- Guides an upright rod that keeps a pallet-lifting beam in line on a mobile robot.
- Datum: top face of the steel housing that holds it.
- Housing: 50 mm outside, 32 mm bore, 44 mm deep to the end of the bore.
- Rod: hardened and ground, 25.4 mm, sliding 60 mm at each lift.
- An 88 mm steel cap on the rod comes down to rest 4 mm above the datum; this sets the beam's lowest position.
- Each beam has two such guides, 1,006 mm apart. The housings are welded in place, so that distance may be a few tenths of a millimetre out.
- Side load: 500 N when the laden robot brakes.
- No regular greasing; some dust.
- 2,000 a year.

Two rods on one stiff beam would bind if both bushes fitted closely, because the housings are only as exact as their welds. The bore is therefore 26 mm, 0.6 mm over the rod. The beam only has to stay in line, so this play does no harm.

Phosphor bronze runs against a hardened rod at this slow speed and light load: 500 N over 46 x 25.4 mm is 0.4 MPa if spread evenly. The bush is turned and bored in one chucking, so bore and outside are true to each other.

The outside is 32.08 mm, a press fit in the housing. The body is 42 mm long and ends inside the 44 mm bore. On top a collar 42 mm wide and 4 mm thick bears on the housing. It stops the bush from being driven in, and it is the seat on which the cap lands, bronze under steel. All entries have 0.5 mm chamfers.

The model, in CadQuery:

```python
"""Guide bush."""

import cadquery as cq

LEAD_IN = 0.5
CUT_PLAY = 0.6
BUSH_PRESS = 0.08
ROD_D = 25.4
GUIDE_BORE = 32
GUIDE_COLLAR = 4

bore = ROD_D + CUT_PLAY
d = GUIDE_BORE + BUSH_PRESS
length = 42
collar_d = 42
collar = GUIDE_COLLAR

sleeve = cq.Workplane("XY").circle(d / 2).extrude(-length)
flange = cq.Workplane("XY").circle(collar_d / 2).extrude(collar)

result = (
    sleeve.union(flange)
    .faces(">Z")
    .workplane(origin=(0, 0, collar))
    .hole(bore)
    .faces("<Z")
    .edges()
    .chamfer(LEAD_IN)
    .faces(">Z")
    .edges(cq.selectors.RadiusNthSelector(0))
    .chamfer(LEAD_IN)
)
```
